An inductive switch must report one end position of a gripper jaw. This target travels with the jaw, and the user can shift it along the travel. Datum: pocket floor in the jaw, mid-width; x along the travel, z up, mm.

- Pocket: 12 wide, open at its outer end; the guide's roof is at z 7.15.
- Switch: sensing face at z 7.7, range 1.5 on steel. It should respond over a short length only.
- An M3 spindle along x at y 2.6, z 3 moves the target 0.5 a turn.
- An M3 set screw along x at y -2.6, z 3 runs through it and jams it against a fixed stop.
- Length along x: up to 10.
- Greased surroundings, no outside load; 2,400 a year.

The switch sees steel within 1.5 mm, so height does the switching. A nose 2 mm long stands 6.9 mm high, 0.8 mm from the sensing face. The rest of the block is 5.6 mm high and stays 2.1 mm away, out of range.

The block is 11.8 mm wide, so the pocket's walls keep it from turning with the spindle. Its 8 mm length gives both M3 threads a long hold, and the nose sits at the outer end.

Free-cutting 11SMnPb30 is magnetic and taps cleanly. The piece is milled and tapped on end, since both threads run along its length, then faced to length and zinc plated against rust.

The part in build123d (millimetres):

```python
"""Switch cam. Origin under the middle of the nose."""

from build123d import *

LEAD = 0.3
CAM_L, CAM_W, CAM_H, NOSE_L, NOSE_TOP = 8, 11.8, 5.6, 2, 6.9
SPINDLE_Y = 2.6
SPINDLE_Z = 3
SIDES = (1, -1)
ON = (Align.CENTER, Align.CENTER, Align.MIN)
UNDER = (Align.CENTER, Align.CENTER, Align.MAX)


def bore(d, depth, lead=0):
    """A flat-bottomed hole at each current location, with a 45 degree lead-in."""
    Cylinder(d / 2, depth, align=UNDER, mode=Mode.SUBTRACT)
    if lead:
        Cone(d / 2, d / 2 + lead, lead, align=UNDER, mode=Mode.SUBTRACT)


with BuildPart() as cam:
    Box(NOSE_L, CAM_W, NOSE_TOP, align=ON)
    with Locations(((NOSE_L - CAM_L) / 2, 0, 0)):
        Box(CAM_L, CAM_W, CAM_H, align=ON)
    with Locations(Plane.YZ.offset(NOSE_L / 2)), Locations(*[(i * SPINDLE_Y, SPINDLE_Z) for i in SIDES]):
        bore(3, CAM_L, LEAD)

result = cam.part
```
